This link joins a robot's right forearm to its hand: it turns on the wrist roll output, holds a small servo and carries the hand's pivot block. Measured down from the roll output's face (z = 0; 31 mm flange entering 1 mm, three M4 and three 4 mm dowels on 17 mm), the 40 mm servo, 40 mm long, lies across at z = -30 with its output at x = 21 facing +x and M3 threads front and back, 10 mm behind that face; the block pivots across at z = -103, with faces at x = ±26 and 14 mm pins, pressed in, whose heads seat 7.5 mm outside them; an M3 set screw from behind keeps each pin, 4 mm outside the block's face. A 26 mm crank on the servo points to the rear (+y) and a 73 mm link runs down from it to the block, outside x = 26, swinging ±32°. With 5 kg in the hand and the servo's 14 N m peak, the pivot sees about 700 N. Indoor use, 2,000 a year.

I cast this in A356 by lost wax, with T6 treatment, because a servo barrel, a fork and a flattened neck blend into one thin shape that would be slow to mill. Only the output face, servo bore, pin bores and screw holes are machined.

The barrel is 48 mm outside, leaving 4 mm round the servo. The servo goes in later, from +x: first the screws of the roll output are driven through the empty barrel, up a 25.5 mm well that leaves 4.5 mm of metal under their heads.

The fork is 53.6 mm wide inside, 0.8 mm clear of the block on each side, and its arch rises 48 mm above the pivot. The ears are 7.2 mm thick and 24 mm across, with 5 mm round each pin. Even if the ear beside the link took all 700 N, that is 700/(14 × 6.7) = 7.5 MPa on average. The pin also overhangs into a 5.5 mm bush in the block, whose middle is 6.9 mm from the middle of the pin's seat; that adds 6 × 700 × 6.9/(14 × 6.7²) = 46 MPa at the seat's edge, 54 MPa in all. A356-T6 yields at about 165 MPa, so the seat holds. On the +x side I cut the flank away behind y = 12.7, and behind 9.5 above z = -53, so the crank and link can swing. The link clears, and the crank, with a radius of 13.5 mm at its hub and 8.5 mm at its tip, passes the edge at y = 9.5 by 0.9 mm at either end of its ±32°. With the edge at y = 10.5 it would pass by only 0.06 mm, less than a casting varies, and could strike it.

CAD program (build123d, mm):

```python
"""Right wrist fork."""

import functools
import math
from bisect import bisect
from collections import namedtuple
from itertools import accumulate
from build123d import *

WRIST_BARREL = 30
WRIST_DROP = 103
Stage = namedtuple("Stage", "module sun ring planets", defaults=[3])
Drive = namedtuple("Drive", "name gears d rotor_d core bore stages ring_d rotor_wall bolts bolt circle pin pin_circle side_screw rated peak rpm")
D = Drive("D", "D2", 59, 53.5, 14, 25, (Stage(0.4, 12, 72), Stage(0.4, 18, 72)), 33, 2.0, 3, 4, 17, 4, 17, 3, 11, 40, 90)  # 35:1; wrist roll is asked 4 N m
SERVO = Drive("E", "E", 40, 0, 0, 16, (), 0, 0, 3, 3, 13, 2.5, 13, 3, 5, 14, 30)  # bought whole, 120:1; the payload asks 4.3 N m of a wrist
LENGTH, CASE_FRONT, CASE_BACK, SIDE_SCREW_Z = 56, 2, 44, 10
SERVO_LENGTH = 40
CAP_D = 55
CAP_SEAT = 5
PILOT = 1
LEAD_IN = 0.4
STOCK = 1.5
CRANK_T = 5
GAP = 0.8
Bush = namedtuple("Bush", "bore d length flange")  # flanged wrapped bushes, ISO 3547
SMALL_BUSH = Bush(8, 10, 5.5, 15)
Pivot = namedtuple("Pivot", "bush shank head shim")
SMALL_PIVOT = Pivot(SMALL_BUSH, 14, 17, 14)
PIVOT_EAR = 7.2
PIVOT_SEAT = 7.5
KEEPER_Z = 4
WRIST_EAR = 12
WRIST_ARCH = (48, 21)
WRIST_BLOCK = 26
CLEARANCE = {3: 3.4, 4: 4.5, 5: 5.5, 6: 6.6}
CAP_HEAD = {3: 5.5, 4: 7, 5: 8.5}
GRIP = {3: 3.5, 4: 4.5, 5: 6.5}  # metal under the head of an output screw, whose tip so stays clear of the planets
SUNK = 0.1  # countersunk heads lie this far under the surface
X, Y, Z = Vector(1, 0, 0), Vector(0, 1, 0), Vector(0, 0, 1)


def frame(origin, out, up=None):
    """A place whose z points along out and whose y points along up."""
    up = up or (Y if abs(out.Z) > 0.9 else Z)
    return Plane(origin, x_dir=up.cross(out), z_dir=out).location


def polar(radius, angle):
    return radius * math.cos(math.radians(angle)), radius * math.sin(math.radians(angle))


Seat = namedtuple("Seat", "size at outer screws idler", defaults=[False])
WRIST_PITCH = Seat(SERVO, frame((CRANK_T - WRIST_BLOCK, 0, -WRIST_BARREL), -X), 48, (0, 180))
TOP_FACE = frame((0, 0, 0), -Z)


def row(z, half_x, half_y=None, n=2):
    return z, -half_x, half_x, -(half_y or half_x), half_y or half_x, n


WRIST_ROWS = [row(-82, 31, 10, 6), row(-56, 33, 16, 5), row(-32, 34, 21, 5), row(-14, 33, 19, 4), row(-5, 30, 18, 3.4), row(PILOT, 24, 18, 2.6)]


def rod(d, z0, z1, at=Location()):
    return at * Solid.make_cylinder(d / 2, abs(z1 - z0), Plane.XY.offset(min(z0, z1)))


def block(x0, x1, y0, y1, z0, z1):
    return Solid.make_box(abs(x1 - x0), abs(y1 - y0), abs(z1 - z0), Plane((min(x0, x1), min(y0, y1), min(z0, z1))))


def cut(*solids):
    add(list(solids), mode=Mode.SUBTRACT)


def chamfered(corners):
    """Points (radius, z) of a turned profile from its corners (diameter, z) or (diameter, z, chamfer)."""
    spots, points = [Vector(c[0] / 2, c[1]) for c in corners], []
    for k, (corner, spot) in enumerate(zip(corners, spots)):
        beside = spots[k - 1], spots[(k + 1) % len(spots)]
        points += [spot + (other - spot).normalized() * corner[2] for other in beside] if len(corner) > 2 else [spot]
    return [(p.X, p.Y) for p in points]


def turned(corners, at=Location()):
    with BuildPart() as part:
        with BuildSketch(Plane.XZ):
            Polygon(*chamfered(corners), align=None)
        revolve(axis=Axis.Z)
    return at * part.part


def drum(d, z0, z1, low, high, at=Location()):
    """A cylinder with its lower and upper edges rounded; an edge without a radius is chamfered."""
    with BuildPart() as part:
        add(rod(d, z0, z1))
        for end, radius in ((0, low), (-1, high)):
            edge = part.edges().sort_by(Axis.Z)[end]
            if radius:
                fillet(edge, radius)
            else:
                chamfer(edge, 0.8)
    return at * part.part


def pad(width, height, radius, z0, z1, at=Location()):
    with BuildPart() as part:
        with BuildSketch(Plane.XY.offset(z0)):
            RectangleRounded(width, height, radius)
        extrude(amount=z1 - z0)
    return at * part.part


def teardrop(hub, length, foot):
    """Two circles, the second one a length down y, and their tangents."""
    lean = math.degrees(math.asin((foot - hub) / length))
    (x0, y0), (x1, y1) = polar(hub, lean), polar(foot, lean)
    with BuildSketch() as sketch:
        with BuildLine():
            ThreePointArc((x0, y0), (0, hub), (-x0, y0))
            Line((-x0, y0), (-x1, y1 - length))
            ThreePointArc((-x1, y1 - length), (0, -length - foot), (x1, y1 - length))
            Line((x1, y1 - length), (x0, y0))
        make_face()
    return sketch.sketch


def ear(hub, length, foot, z0, z1, edge, at=Location()):
    """A teardrop plate with its outer edge rounded."""
    with BuildPart() as part:
        extrude(Pos(0, 0, z0) * teardrop(hub, length, foot), z1 - z0, dir=Z)
        fillet(part.edges().group_by(Axis.Z)[-1], edge)
    return at * part.part


def quarter_points(a, b, n, count):
    """Points at even steps along a quarter of a section, from the x axis to the y axis; n = 2 is an ellipse, 6 nearly square."""
    rays = [polar(1, k / 2) for k in range(181)]
    fine = [Vector(a * c, b * s) / (abs(c) ** n + s ** n) ** (1 / n) for c, s in rays]
    run = [0, *accumulate((q - p).length for p, q in zip(fine, fine[1:]))]
    marks = [(bisect(run, run[-1] * k / count) - 1, run[-1] * k / count) for k in range(count)]
    return [*(fine[i] + (fine[i + 1] - fine[i]) * ((s - run[i]) / (run[i + 1] - run[i])) for i, s in marks), fine[-1]]


def outline(z, x0, x1, y0, y1, n, taper=0.0):
    """A closed section. A taper narrows it toward +y."""
    a, b = (x1 - x0) / 2, (y1 - y0) / 2
    quarter = quarter_points(a, b, n, 7)
    half = [*quarter, *(Vector(-p.X, p.Y) for p in quarter[-2:0:-1])]
    ring = [*half[3:], *(-p for p in half), *half[:3]]
    points = [Vector(x0 + a + p.X * (1 - taper * p.Y / b), y0 + b + p.Y, z) for p in ring]
    return Wire([Edge.make_spline(points, periodic=True, parameters=list(range(len(points) + 1)))])


def even(rows, count):
    """Rows at even steps, on curves that pass through the given ones and never overshoot them."""
    steps = [math.hypot(b[0] - a[0], max(abs(v - u) for u, v in zip(a[1:5], b[1:5]))) for a, b in zip(rows, rows[1:])]
    rates = [[(v - u) / h for u, v in zip(a, b)] for a, b, h in zip(rows, rows[1:], steps)]
    slopes = [rates[0], *([2 * p * q / (p + q) if p * q > 0 else 0 for p, q in zip(a, b)] for a, b in zip(rates, rates[1:])), rates[-1]]
    for i in range(count):
        s, k = i * sum(steps) / (count - 1), 0
        while k < len(steps) - 1 and s > steps[k]:
            s, k = s - steps[k], k + 1
        t, h = s / steps[k], steps[k]
        yield [(1 + 2 * t) * (1 - t) ** 2 * a + t * (1 - t) ** 2 * h * p + t * t * (3 - 2 * t) * b + t * t * (t - 1) * h * q
               for a, b, p, q in zip(rows[k], rows[k + 1], slopes[k], slopes[k + 1])]


def skin(rows, at=Location(), taper=0.0, count=16):
    """A smooth solid through rows."""
    return at * Solid.make_loft([outline(*r, taper) for r in even(rows, count)])


def countersunk(m, depth, at):
    """A hole for an ISO 10642 screw whose head lies at at."""
    head, hole = 2.24 * m, CLEARANCE[m]
    return turned([(0, 1), (head + 2, 1), (hole, (hole - head) / 2), (hole, -depth), (0, -depth)], at)


def bored(d, depth, at, lead_in=LEAD_IN):
    """A seat that runs down from at, with its lead-in."""
    return turned([(0, 0.2), (d + 2 * lead_in + 0.4, 0.2), (d, -lead_in), (d, -depth), (0, -depth)], at)


def head_d(s):
    return s.bore + 6


def bolt_spots(s):
    return [polar(s.circle / 2, 360 * k / s.bolts + (30 if s.bolts == 3 else 0)) for k in range(s.bolts)]


def dowel_spots(s):
    """The carrier's dowels, which run through the output flange into the next link."""
    return [polar(s.pin_circle / 2, angle) for angle in (90, 210, 330)]


def radial(d, angle, z):
    return Rot(0, 0, angle) * frame((d / 2, 0, z), X)


def side_screws(seat):
    return [seat.at * radial(seat.outer - 2 * SUNK, angle, -SIDE_SCREW_Z) for angle in seat.screws]


def collar_front(seat):
    """Where the bore for an idler cap begins; the smallest barrel has no room between it and the cartridge's shoulder."""
    return -CASE_BACK if seat.size.d == D.d else CAP_SEAT - LENGTH


def cut_seat(seat):
    """An H7 bore with a shoulder for the cartridge, the holes of its radial screws, and in line with it the bore that bears an idler cap."""
    s = seat.size
    cut(bored(s.d, (SERVO_LENGTH if s is SERVO else CASE_BACK) - CASE_FRONT, seat.at * Pos(0, 0, -CASE_FRONT)))
    cut(*(countersunk(s.side_screw, (seat.outer - s.d) / 2 + 0.5, at) for at in side_screws(seat)))
    if seat.idler:
        cut(bored(CAP_D, LENGTH + collar_front(seat), seat.at * Pos(0, 0, collar_front(seat))))


def cut_output_face(s, at, through, counterbore=False):
    """A pilot recess for the output flange, three reamed dowel holes and the screw holes."""
    cut(rod(head_d(s), -PILOT - 0.5, 0, at))
    cut(*(rod(s.pin, -1, through, at * Pos(p)) for p in dowel_spots(s)), *(rod(CLEARANCE[s.bolt], -1, through, at * Pos(p)) for p in bolt_spots(s)))
    if counterbore:
        cut(*(rod(CAP_HEAD[s.bolt] + 1, GRIP[s.bolt], through, at * Pos(p)) for p in bolt_spots(s)))


def pivots(half, at=Location(), way=X):
    """The two outward faces of a block on its pivot axis."""
    return [at * frame(way * sign * half, way * sign) for sign in (1, -1)]


def keeper(face, radius):
    """A place on the axis of the set screw that keeps a pivot pin: behind the pin, or above one that lies fore and aft."""
    beside = Vector(along(face, X))
    way = beside * math.copysign(1, beside.Y) if beside.Y else Z
    return frame((face * Pos(0, 0, KEEPER_Z)).position + way * radius, way)


def cut_pivot_holes(faces, radius, pivot=SMALL_PIVOT):
    """The spot faces under the pins' heads set the block's end play, so the second is cut from the first, as are the block's two recesses."""
    cut(*(rod(pivot.head + 1, PIVOT_SEAT, GAP + PIVOT_EAR, at) for at in faces))
    cut(*(bored(pivot.shank, PIVOT_SEAT, at * Pos(0, 0, PIVOT_SEAT)) for at in faces))
    cut(*(rod(3, 0, radius + 1, keeper(at, 0)) for at in faces))


def well_d(s):
    """A hollow that clears the heads of all output screws."""
    return s.circle + CAP_HEAD[s.bolt] + 1.5


def fork_ears(faces, radius, length, root, inner=-3):
    return [ear(radius, length, root, inner, GAP + PIVOT_EAR, 2.5, at * Rot(0, 0, 180)) for at in faces]


def arch(half, height, radius, at):
    """The room between the ears of a fork."""
    return pad(2 * (half + GAP), 2 * height, radius, -80, 80, at * frame((0, 0, 0), -Y))


def crank_room(seat, behind, low, reach=30):
    """Room on the inner side for the cartridge to go in, and for its crank and link to swing."""
    mouth = (seat.at * Pos(0, 0, -CASE_FRONT)).position
    return [rod(seat.size.d + 2.6, -CASE_FRONT, reach, seat.at),
            block(mouth.X - reach - CASE_FRONT, mouth.X, mouth.Y + behind, 60, low, mouth.Z + seat.size.d / 2 + 2)]


def wrist_fork_casting():
    wrist = Pos(0, 0, -WRIST_DROP)
    with BuildPart() as part:
        add(skin(WRIST_ROWS))
        add(drum(WRIST_PITCH.outer, -30, 30, 4, 4, frame((0, 0, -WRIST_BARREL), X)))
        add(fork_ears(pivots(WRIST_BLOCK, wrist), WRIST_EAR, 36, 12.5))
        cut(arch(WRIST_BLOCK, *WRIST_ARCH, wrist))
        cut(rod(SERVO.d - 2 * STOCK, -70, 0, WRIST_PITCH.at))
        # The upper cut, behind y = 9.5, clears the crank by 0.9 mm at either end of its swing
        for room in (*crank_room(WRIST_PITCH, 12.7, -WRIST_DROP), crank_room(WRIST_PITCH, 9.5, -53)[1],
                     rod(well_d(D), GRIP[D.bolt], WRIST_DROP, TOP_FACE)):
            cut(room)
    return part.part


@functools.cache
def make_left_wrist_fork():
    with BuildPart() as part:
        add(wrist_fork_casting())
        cut_seat(WRIST_PITCH)
        cut_output_face(D, TOP_FACE, 8)
        cut_pivot_holes(pivots(WRIST_BLOCK, Pos(0, 0, -WRIST_DROP)), WRIST_EAR)
    return part.part


def along(place, way=Z):
    return [round(v, 6) for v in (place * Pos(way)).position - place.position]


left = make_left_wrist_fork()

with BuildPart() as part:
    add(left)
    mirror(about=Plane.YZ, mode=Mode.REPLACE)

result = part.part
```
